A pair of these plates holds the tilting camera in a quadcopter's nose, and their lower ends are its front feet; 4,000 a year. Taking the camera's pivot as the datum, with distances back and up, each plate stands in two horizontal frame plates. The lower one has its top face at −21.5 mm, is 3 mm thick and is notched from −18.6 to −9.4; the upper one has its underside at +11.5, is 2 mm thick and is notched from −1.1 to 13.1. Posts with M3 ends tie the pair together at (−14, −27.9) and (6.5, 17). The camera weighs 10 g and has an M2 screw at the pivot, whose clamping holds any angle from level to 35 degrees up; some cameras have a second M2 screw 4.2 mm from it. The ground lies at −31.5, and a hard landing puts 27 N on each plate.

Loads are small, so I choose light phenolic laminate, 2.5 mm thick, and mill the whole profile from sheet in one plane.

A 9 mm tab drops through the lower frame plate and runs on to the ground as the foot. At its post hole the landing force gives 27 / (5.8 × 2.5) = 1.9 MPa. A 14 mm tab passes the upper plate. Both have 0.1 mm of play at each end. One 2.5 mm shoulder rests on the lower plate and two carry the upper one, so the heights come from the profile and not from screws. Small 0.9 mm reliefs in the shoulder corners let them seat square.

The posts sit just outside the two frame plates, on screws in 3.2 mm holes, and lock the tabs in. The camera's screw has a 2.2 mm hole, and tightening it squeezes the plate onto the case. Two arc slots of 35 degrees at 4.2 mm radius serve cameras with a second screw; otherwise they stay empty.

CAD program (FreeCAD, mm):

```python
"""Side plate. Drawn flat: x runs back and y up from the ground, with the camera's pivot at (-71.5, 31.5).
A shoulder rests on the nose plate (the lower frame plate), two carry the top plate (the upper one)."""

import math

import FreeCAD as App
import Part
from FreeCAD import Vector

ARM_T = 5
DECK_T = 3
SIDE_T = 2.5
TOP_T = 2
STANDOFF_L = 25
ARM_Z = 10
DECK_Z = ARM_Z + ARM_T
FLOOR_Z = DECK_Z + DECK_T
TOP_Z = FLOOR_Z + STANDOFF_L
M3_HOLE, M2_HOLE = 3.2, 2.2
CORNER_R = 1.5
RELIEF_R, RELIEF_IN = 0.9, 0.55  # corner reliefs that let a square tab seat
LOW_TAB, HIGH_TAB = (-90, -81), (-72.5, -58.5)  # where the side plates pass the nose plate and the top plate
EAR_TOP, SHOULDER = 52.5, 2.5
SIDE_BACK = [(-61, 37), (-63.5, 31), (-68, 23), (-76, 17)]  # rear edge of a side plate, downward
POSTS = [(-85.5, 3.6), (-65, 48.5)]
CAMERA_Y = -71.5
CAMERA_Z = 31.5
TILT_RANGE, TILT_SLOT_R = 35, 4.2  # the arc slots serve cameras with a second screw, and stay empty with this one


def arc_slot(center, radius, start, end, width):
    """Cutter for a round-ended slot along an arc, angles in degrees."""
    def at(r, angle):
        a = math.radians(angle)
        return center + Vector(r * math.cos(a), r * math.sin(a), 0)

    def along(angle):
        a = math.radians(angle)
        return Vector(-math.sin(a), math.cos(a), 0)

    half = width / 2
    inner, outer, middle = radius - half, radius + half, (start + end) / 2
    arcs = [
        Part.Arc(at(outer, start), at(outer, middle), at(outer, end)),
        Part.Arc(at(outer, end), at(radius, end) + along(end) * half, at(inner, end)),
        Part.Arc(at(inner, end), at(inner, middle), at(inner, start)),
        Part.Arc(at(inner, start), at(radius, start) - along(start) * half, at(outer, start)),
    ]
    return Part.Face(Part.Wire([a.toShape() for a in arcs])).extrude(Vector(0, 0, SIDE_T))


(low_front, low_back), (high_front, high_back) = LOW_TAB, HIGH_TAB
ear = [(low_front, 0), (low_back, 0)]
crown = [(high_back, EAR_TOP - 3), (high_back - 2, EAR_TOP), (high_front + 3, EAR_TOP), (high_front, TOP_Z + TOP_T + 1.5)]
outline = [*ear, (low_back, ARM_Z), (low_back + SHOULDER, ARM_Z), *reversed(SIDE_BACK), (high_back + SHOULDER, TOP_Z - 2),
           (high_back + SHOULDER, TOP_Z), (high_back, TOP_Z), *crown, (high_front, TOP_Z), (high_front - SHOULDER, TOP_Z), (low_front, ARM_Z)]
points = [Vector(x, y, 0) for x, y in outline]
plate = Part.Face(Part.makePolygon(points + points[:1])).extrude(Vector(0, 0, SIDE_T))

upright = [e for e in plate.Edges if abs(e.CenterOfMass.z - SIDE_T / 2) < 0.01]
corners = [e for e in upright
           if e.CenterOfMass.y < 1 or ARM_Z + 1 < e.CenterOfMass.y < TOP_Z - 3 or e.CenterOfMass.y > TOP_Z + 1]
plate = plate.makeFillet(2 * CORNER_R, corners)

cuts = []
for x, y in [(low_back + RELIEF_IN, ARM_Z - RELIEF_IN), (high_back + RELIEF_IN, TOP_Z + RELIEF_IN), (high_front - RELIEF_IN, TOP_Z + RELIEF_IN)]:
    cuts.append(Part.makeCylinder(RELIEF_R, SIDE_T, Vector(x, y, 0)))

camera = Vector(CAMERA_Y, CAMERA_Z, 0)
slot = arc_slot(camera, TILT_SLOT_R, 90 - TILT_RANGE, 90, M2_HOLE - 0.1)
cuts += [slot, slot.rotated(camera, Vector(0, 0, 1), 180)]

for x, y in POSTS:
    cuts.append(Part.makeCylinder(M3_HOLE / 2, SIDE_T, Vector(x, y, 0)))
cuts.append(Part.makeCylinder(M2_HOLE / 2, SIDE_T, camera))

result = plate.cut(cuts)
Part.show(result)
```
